A sliding piece on the front of a toy robot's gear case links one crank to both arms and both legs, and travels 10 mm down and back 25 times a minute. From the crank's axis and the case's front face, it runs on 8 mm posts at y = −13, 0, 16 and 23.5; the case is 25.4 mm wide, but narrows to 18.4 mm between y = −8 and −15. A 10.6 mm keeper ring sits on the end of the top post, 2.5 mm in front of the case. At the top of the stroke the arms' 4 mm pins lie at y = 34.3 and move between x = ±24.1 and ±26.5, and the legs' at y = −17.2 between ±14.3 and ±16.9. The crank's 12 mm disc turns 2.5 mm in front of the case, with a 4 mm pin on 5 mm throw reaching to 13.7. The pin runs between the legs of a hairpin spring of 1.6 mm wire, with a coil of 11.6 mm mean diameter, which this piece carries; the legs are 7.9 and 12.4 mm in front of the case, start to give at 7 N and spread by the whole stroke with under 30 N. At the bottom of the stroke the toy's belly curves in close in front of this piece's lower end. We make 200,000 a year.

Only 2.5 mm lie between case and crank, so the body is a 2 mm plate that starts 0.2 mm off the case. One long slot, 8.3 mm wide, runs on all four posts and guides it. The crank's disc and the keeper ring are wider than the slot and keep the plate on the posts, with 0.3 mm of play in front of it.

The spring pulls up to 10 mm in front of the plate and would twist it. Two ribs along the edges reach 4.2 mm back on either side of the case, with 0.4 mm of play, and stiffen it.

Two crossbars carry the limb pins in slots 4.35 mm wide, just long enough for the pins' sideways travel. Their ends are thickened to 3 mm to spread the pins' pressure.

The coil sits on a 9.4 mm post at x = 17, with a screw hole in its top. At x = −11.5 the legs close on a 4.2 mm post, so the 4 mm crank pin runs between them with little play. It is all one ABS moulding. The thick posts are cored from behind against sink marks, and the coil's post also from the front, by a 5.6 x 3 mm pocket beside the screw hole.

The part in FreeCAD (millimetres):

```python
"""Yoke. Slides on the gearbox's posts. Two ribs on its back straddle the gearbox, and keep it flat under the spring.

Drawn at the top of its stroke, with y up from the floor and z to the front from the gearbox's seam:
the crank's axis lies at y = 81, and the gearbox's front face at z = 8.8."""

import math
import FreeCAD as App
import Part
from FreeCAD import Vector

THIN_WALL = 1.5
DRAFT, BORE_DRAFT = 1, 0.8  # degrees
GAP, PLAY = 0.1, 0.3  # round a trapped piece; between pieces that move
SCREW_L = 6
PILOT = 1.6
SHOULDER = (37.5, 113)
HIP = (24.5, 57)
ARM_SWING = 45
LEG_SWING = 60  # degrees
MODULE = 0.5
PINION = 12
WHEEL = 40
STAGES = 4
STAGE_STEP = MODULE * (PINION + WHEEL) / 2
MOTOR_Y = 146
GEAR_Y = [MOTOR_Y - STAGE_STEP * (k + 1) for k in range(STAGES)]
CRANK_Y = GEAR_Y[-1] - STAGE_STEP
IDLER_Y = CRANK_Y - STAGE_STEP
BOX_Z = 8.8
BOX_FOOT_X = 9.2
GUIDE_D = 8
GUIDE_Y = 104.5
THROW = 5
CRANK_PIN = 4
STROKE, OVERRUN = 2 * THROW, 0.8
YOKE_Z = BOX_Z + 0.2
YOKE_T = 2
YOKE_W = 29.2
YOKE_RIB_H = 4.2
PIN_D = 4
YOKE_PAD = 1
YOKE_RIM = 2.1
PIN_SLOT, YOKE_BEVEL = PIN_D + PLAY + GAP / 2, (1.5, 1)
YOKE_FACE = YOKE_Z + YOKE_T
ARM_LEVER_ANGLE, LEG_LEVER_ANGLE = 10, 42  # above the level, with the yoke at the top
ARM_LEVER = STROKE / (math.sin(math.radians(ARM_LEVER_ANGLE)) + math.sin(math.radians(ARM_SWING - ARM_LEVER_ANGLE)))
LEG_LEVER = STROKE / (math.sin(math.radians(LEG_LEVER_ANGLE)) + math.sin(math.radians(LEG_SWING - LEG_LEVER_ANGLE)))
HAIRPIN_D, HAIRPIN_X, HAIRPIN_Y, HAIRPIN_Z, HAIRPIN_STOP_X = 1.6, 17, CRANK_Y + THROW, 15.9, -11.5
COIL_R = 5.8
COIL_TURNS = 2.5
COIL_PITCH = 1.7
COIL_LEAD = 28
HAIRPIN_SPREAD = CRANK_PIN / 2 + GAP + HAIRPIN_D / 2
COIL_ANGLE = 360 * COIL_TURNS + 2 * COIL_LEAD
COIL_RISE = COIL_PITCH * COIL_ANGLE / 360
HAIRPIN_TOP = HAIRPIN_Z + COIL_RISE + HAIRPIN_D
HAIRPIN_SCREW, HAIRPIN_SEAT = (HAIRPIN_X + 2.6, HAIRPIN_Y), HAIRPIN_TOP - 0.2  # its washer laps the coil


def polar(radius, degrees):
    return radius * math.cos(math.radians(degrees)), radius * math.sin(math.radians(degrees))


def peg(at, d, z0, z1, draft):
    """A round post or hole along z. It is d across at z0 and widens toward z1 by the draft."""
    length = abs(z1 - z0)
    end_r = d / 2 + length * math.tan(math.radians(draft))
    return Part.makeCone(d / 2, end_r, length, Vector(*at, z0), Vector(0, 0, math.copysign(1, z1 - z0)))


def block(x0, x1, y0, y1, z0, z1, draft):
    """A rib or pocket with square corners from z0 to z1, narrowing toward z1 by the draft."""
    length, lean = abs(z1 - z0), abs(z1 - z0) * math.tan(math.radians(draft))
    way = math.copysign(1, z1 - z0)
    wedge = Part.makeWedge(0, 0, 0, lean, lean, x1 - x0, length, y1 - y0, y1 - y0 - lean, x1 - x0 - lean)
    wedge.Placement = App.Placement(Vector(x0, y1 if way > 0 else y0, z0), App.Rotation(Vector(1, 0, 0), 90 * way))
    return wedge


def slot_wire(at, reach, d, z, upright=False):
    """Outline of a slot that is d wide, with its ends' centres reach apart."""
    centre, r = Vector(*at, z), d / 2
    along = Vector(0, 1, 0) if upright else Vector(1, 0, 0)
    across = Vector(-1, 0, 0) if upright else Vector(0, 1, 0)

    def point(u, v):
        return centre + along * u + across * v

    a = reach / 2
    return Part.Wire([
        Part.Arc(point(a, -r), point(a + r, 0), point(a, r)).toShape(),
        Part.LineSegment(point(a, r), point(-a, r)).toShape(),
        Part.Arc(point(-a, r), point(-a - r, 0), point(-a, -r)).toShape(),
        Part.LineSegment(point(-a, -r), point(a, -r)).toShape(),
    ])


def slot_solid(at, reach, d, z0, z1, upright=False):
    return Part.Face(slot_wire(at, reach, d, z0, upright)).extrude(Vector(0, 0, z1 - z0))


def flipped(corners):
    """The same corners on the other side of the robot."""
    return [(-c[0], *c[1:]) for c in reversed(corners)]


def pilot(at, z0, z1):
    return peg(at, PILOT, z0, z1, -BORE_DRAFT)


LEG_PIN = polar(LEG_LEVER, 180 - LEG_LEVER_ANGLE)


def pin_slot(pivot, lever, angle, swing):
    """Height of a limb's pin with the yoke at the top, and how near to and far from the middle it gets."""
    return pivot[1] + polar(lever, angle)[1], pivot[0] - lever, pivot[0] - polar(lever, max(angle, swing - angle))[0]


def yoke_cores():
    return [peg((HAIRPIN_STOP_X, HAIRPIN_Y), 2.6, YOKE_Z, HAIRPIN_Z - THIN_WALL, -DRAFT), peg(HAIRPIN_SCREW, 2.6, YOKE_Z, HAIRPIN_SEAT - SCREW_L - 3.2, -DRAFT)]


def yoke_bevel():
    """Lets the lower crossbar clear the belly at the bottom of the stroke."""
    edge, (along, deep) = HIP[1] + LEG_PIN[1] - PIN_SLOT / 2 - YOKE_RIM - GAP, YOKE_BEVEL
    corners = [(edge, YOKE_FACE), (edge, YOKE_FACE - deep), (edge + along, YOKE_FACE), (edge, YOKE_FACE)]
    profile = Part.makePolygon([Vector(-HIP[0], y, z) for y, z in corners])
    return Part.Face(profile).extrude(Vector(2 * HIP[0], 0, 0))


slot, top, foot, edge, coil = PIN_SLOT, GUIDE_Y + STROKE + OVERRUN, IDLER_Y - OVERRUN, YOKE_W / 2, (HAIRPIN_X, HAIRPIN_Y)
arm, leg = pin_slot(SHOULDER, ARM_LEVER, ARM_LEVER_ANGLE, ARM_SWING), pin_slot(HIP, LEG_LEVER, LEG_LEVER_ANGLE, LEG_SWING)

side = [(9, leg[0]), (9, CRANK_Y - 10), (edge, CRANK_Y - 3), (edge, arm[0])]
corners = side + flipped(side)
outline = Part.makePolygon([Vector(x, y, YOKE_Z) for x, y in corners + corners[:1]])
yoke = Part.Face(outline).extrude(Vector(0, 0, YOKE_T))
yoke = yoke.multiFuse(
    [Part.makeCylinder(COIL_R + 1, YOKE_T, Vector(*at, YOKE_Z)) for at in ((0, top), coil)]
    + [slot_solid((0, y), 2 * far + OVERRUN, slot + 2 * YOKE_RIM, YOKE_Z, YOKE_FACE) for y, _, far in (arm, leg)]
).removeSplitter()
yoke = yoke.cut(slot_solid((0, (top + foot) / 2), top - foot, GUIDE_D + PLAY, YOKE_Z - 1, YOKE_FACE + 1, upright=True))

for (y, near, far), inner in ((arm, edge - THIN_WALL), (leg, BOX_FOOT_X + 2.2)):  # the crossbars' thicker ends, and the pins' slots
    pads = slot_solid((0, y), 2 * far + OVERRUN, slot + 2 * YOKE_RIM, YOKE_Z - YOKE_PAD, YOKE_Z)
    pads = pads.cut(Part.makeBox(2 * inner, 3 * slot, YOKE_PAD + 2, Vector(-inner, y - 1.5 * slot, YOKE_Z - YOKE_PAD - 1)))
    yoke = yoke.fuse(pads).removeSplitter()
    for s in (1, -1):
        yoke = yoke.cut(slot_solid((s * (near + far) / 2, y), far - near + OVERRUN, slot, YOKE_Z - YOKE_PAD - 1, YOKE_FACE + 1))

yoke = yoke.cut(yoke_bevel())
stop = (HAIRPIN_STOP_X, HAIRPIN_Y)  # post on which both legs close
additions = [block(*sorted((s * (edge - THIN_WALL), s * edge)), CRANK_Y, arm[0], YOKE_Z, YOKE_Z - YOKE_RIB_H, BORE_DRAFT) for s in (1, -1)]
additions += [
    peg(coil, 2 * COIL_R - HAIRPIN_D - 0.6, HAIRPIN_SEAT, YOKE_FACE, BORE_DRAFT),  # post in the coil, and the rib that the coil lies on
    block(HAIRPIN_X - 0.8, HAIRPIN_X + 0.8, HAIRPIN_Y - COIL_R - 0.6, HAIRPIN_Y + COIL_R + 0.6, YOKE_FACE, HAIRPIN_Z, BORE_DRAFT),
    peg(stop, 5.8, HAIRPIN_Z, YOKE_FACE, DRAFT),
    peg(stop, 2 * HAIRPIN_SPREAD - HAIRPIN_D, HAIRPIN_Z, HAIRPIN_TOP + 0.5, -0.5),
]
for piece in additions:
    yoke = yoke.fuse(piece)
yoke = yoke.removeSplitter()

pocket_at = (HAIRPIN_X - 1.4, HAIRPIN_Y)
lean = (HAIRPIN_SEAT - YOKE_FACE) * math.tan(math.radians(BORE_DRAFT))
pocket = Part.makeLoft([
    slot_wire(pocket_at, 5.6 - 3, 3 - 2 * lean, YOKE_FACE, upright=True),
    slot_wire(pocket_at, 5.6 - 3, 3, HAIRPIN_SEAT, upright=True),
], True, True)
for hole in [pocket, pilot(HAIRPIN_SCREW, HAIRPIN_SEAT, HAIRPIN_SEAT - SCREW_L - 2), *yoke_cores()]:
    yoke = yoke.cut(hole)

result = yoke.removeSplitter()
Part.show(result)
```
